The electronics of a laboratory instrument slide out of their case as a drawer. This is the drawer's floor.

Datum: middle of the front panel's rear face, at the top of the case's runners.

- Case: 485.6 mm wide inside. Runners reach in to x ±214. Keep everything within 320 mm of the panel.
- The panel is fixed by M4 screws at x ±212, 25.8 mm up.
- Locking screws, 3.5 mm tapping, come from below at x ±226, y 265.
- To carry: boards with hole patterns of 190 × 90 and 90 × 70 mm (M3); two supplies and a terminal block with M4 holes 140, 104 and 72 mm apart. Total under 1.5 kg.
- Four round connectors face the rear: 20 mm thread, nut 27.7 mm over its corners.
- Live parts inside, so it must be earthed.
- 150 a year.

A folded tray gives floor, front fixing and connector wall in one piece. It is 479 mm wide, 3.3 mm clear of the case on each side, and 295 mm deep, so it rides some 23 mm on each runner.

All four edges turn up 38 mm. The rear one needs that height for the 27.7 mm nuts, and together the four stiffen a 1.2 mm floor that spans 428 mm between runners.

Galvanised sheet needs no paint, so the earth screw in the rear wall meets bare metal. Laser cutting makes every hole in the flat blank before folding.

The floor has eight 4.2 mm holes for the boards' clinched posts and six 7.1 mm holes for those of the heavier units. With posts fixed in the floor, each item drops in and is screwed from above. The connectors have 20.4 mm holes. Two 2.7 mm holes take the locking screws, and 4.5 mm holes in front meet the panel's.

The part in OpenSCAD (millimetres):

```openscad
// Rack chassis. The brief's datum lies at x 0, y 5, z 1.2 here.

$fn = 96;

SHEET = 1.2;  // casework, bent at an inside radius of one thickness
CLEAR_4 = 4.5;
SHEET_PILOT = 2.7;
SOCKET_HOLE = 20.4;
DRAWER_SCREWS = grid(both(226), [270]);
PANEL_W = 481;
PANEL_Y = [2, 5];
HANDLE_X = 212;
HANDLE_Z = 27;
CHANNEL_BOARD = [[-70, 110], [200, 100]];
SERVO_BOARD = [[110, 110], [100, 80]];
CHASSIS_D = 300;
CHASSIS_H = 38;
RACK_EARTH = [170, 22];
SUPPLY = [-40, 225];
RACK_TERMINALS = [120, 235];
RACK_SOCKETS = grid([-120, -80, 70, 110], [21]);  // sockets: detectors, pen, chart motor, mains
BIAS_SUPPLY = [120, 187];
BIAS_REACH = 52;
eps = 0.01;

function grid(us, vs) = [for (v = vs, u = us) [u, v]];
function both(v, about = 0) = [about - v, about + v];

function board_holes(board) =
    grid(both(board[1][0] / 2 - 5, board[0][0]), both(board[1][1] / 2 - 5, board[0][1]));

function rack_unit_screws() =
    [for (unit = [[SUPPLY, 70], [RACK_TERMINALS, 36], [BIAS_SUPPLY, BIAS_REACH]], s = [-1, 1])
        [unit[0][0] + s * unit[1], unit[0][1]]];

// A block up to `top` with its lower corners rounded to r about the bend centres.
module trough(w, r, top, t) {
    hull() {
        for (x = [2 * t, w - 2 * t]) translate([x, 2 * t]) circle(r);
        translate([2 * t - r, 2 * t]) square([w - 4 * t + 2 * r, top - 2 * t]);
    }
}

// Section through the floor, its two bends and their flanges.
module channel(w, h, t) {
    difference() {
        trough(w, 2 * t, h, t);
        trough(w, t, h + eps, t);
    }
}

// A w by d sheet with its low corner at the origin and flanges up to h on all four sides.
module flanged(w, d, h, t = SHEET) {
    end = t + 0.3;  // the corners close to a gap of 0.4

    translate([0, d - 2 * t, 0])
        rotate([90, 0, 0]) linear_extrude(d - 4 * t) channel(w, h, t);
    translate([2 * t, 0, 0])
        rotate([90, 0, 90]) linear_extrude(w - 4 * t) channel(d, h, t);

    // above the bends the flanges run on towards the corners
    for (x = [0, w - t])
        translate([x, end, 2 * t]) cube([t, d - 2 * end, h - 2 * t]);
    for (y = [0, d - t])
        translate([end, y, 2 * t]) cube([w - 2 * end, t, h - 2 * t]);
}

module floor_holes(d, centres) {
    for (p = centres)
        translate([p[0], p[1], SHEET - eps]) cylinder(d = d, h = SHEET + 2 * eps);
}

// Holes at (x, z) through the flange whose low face is at y.
module wall_holes(y, d, centres) {
    for (p = centres)
        translate([p[0], y - eps, p[1]])
            rotate([-90, 0, 0]) cylinder(d = d, h = SHEET + 2 * eps);
}

difference() {
    translate([-(PANEL_W / 2 - 1), PANEL_Y[1], SHEET])
        flanged(PANEL_W - 2, CHASSIS_D - PANEL_Y[1], CHASSIS_H);

    floor_holes(SHEET_PILOT, DRAWER_SCREWS);
    floor_holes(7.1, rack_unit_screws());
    floor_holes(4.2, concat(board_holes(CHANNEL_BOARD), board_holes(SERVO_BOARD)));
    wall_holes(CHASSIS_D - SHEET, SOCKET_HOLE, RACK_SOCKETS);
    wall_holes(CHASSIS_D - SHEET, CLEAR_4, [RACK_EARTH]);
    wall_holes(PANEL_Y[1], CLEAR_4, grid(both(HANDLE_X), [HANDLE_Z]));
}
```
